At each end of its stroke a gripper's piston would strike metal. This piece takes the knock, up to 2,180 N at 7 bar, about six times a minute at 5 to 60 °C in greasy air.

Take the piston's flat face as datum. A round hub stands 1 mm above it, 36 across at the top and undercut to 35.4 at the root. The piece sits around this hub and has to stay there without glue. It meets a flat wall on the other side. On one side of the piston that wall has an air hole covering radii 24.5 to 27.5, which must stay open. The mechanism tolerates 0.9 mm of travel past first contact. We use 2,000 a year, and moulds are ruled out.

A flat ring does the job, and a steel-rule die cuts it from nitrile strip without a mould. Nitrile stands the grease and the temperature.

I make it 1.5 thick, so it is 0.5 proud of the hub. If it gives that much, the hub meets the wall, still inside the 0.9 allowed. The bore is 34.7, smaller than the 35.4 root, so the ring grips by its own stretch and the undercut holds it down.

At 46 outside, its edge is at radius 23 as cut and about 23.3 once stretched on the hub, which leaves the air hole 1.2 clear until the ring is pressed. Rubber keeps its volume, so a ring squeezed from 1.5 to 1 spreads to about radius 25.7. It then covers just over a third of the hole; the rest stays open and still passes air. The hole's rim may nick the rubber there. The ring's face outside the hub is 644 mm², so the full load presses it with 3.4 MPa. How long the rubber lasts at that needs a test.

CAD program (CadQuery, mm):

```python
"""Cushion."""

import cadquery as cq

CUSHION_T, CUSHION_D = 1.5, 46
HUB_D = 36
CUSHION_GRIP = 1.3  # the cushion is stretched over the hub

result = (
    cq.Workplane("XY")
    .circle(CUSHION_D / 2)
    .circle((HUB_D - CUSHION_GRIP) / 2)
    .extrude(CUSHION_T)
)
```
